Removable sheet panels close the cabinet of a machine. Each upright edge of a panel needs something behind it to screw into.
- The frame post beside the panel is a 40 mm steel tube with a 2 mm wall.
- The panel is 1.5 thick and 416 high, in an opening 420 high. It lies flush with the post's outer face, and its edge stands 2 from the post.
- Two M5 × 8 screws hold this edge, each 14 in from the panel's side and 14 from its top or bottom.
- The panel comes off for service, so the threads must last.
- Nobody can hold a nut behind it.
- Yearly need: 160.

The thread needs more metal than the panel or the tube wall offers. A flat strip of 5 mm S235 gives M5 a little over six turns, enough for repeated service.

I make it 28 wide and as high as the panel, 416. Welded to the post's side with its face 1.5 behind the post's, it backs the panel along the whole edge with 26 of overlap. The two threads lie 16 from the welded edge, which is the 2 gap plus 14, and 388 apart.

The outline is laser-cut and the holes are tapped. They are masked when the frame is powder-coated. It needs no bend.

CAD program (OpenSCAD, mm):

```openscad
// Panel strip, drawn lying flat: x runs from the edge welded to the post, y along the post's height from the strip's middle, z through the thickness.

$fn = 96;

BASE_H = 500;
TUBE = 40;
BAY_H = BASE_H - 2 * TUBE;
STRIP_W = 28; // tapped strips behind the panels
STRIP_T = 5;
PANEL_GAP = 2;
PANEL_EDGE = 14;
PANEL_H = BAY_H - 2 * PANEL_GAP;
HOLE_D = 5;

eps = 0.01;

height = PANEL_H;

module strip() {
    difference() {
        translate([0, -height / 2, -STRIP_T / 2])
            cube([STRIP_W, height, STRIP_T]);

        for (s = [-1, 1])
            translate([PANEL_GAP + PANEL_EDGE, s * (height / 2 - PANEL_EDGE), 0])
                cylinder(d = HOLE_D, h = STRIP_T + 2 * eps, center = true);
    }
}

strip();
```
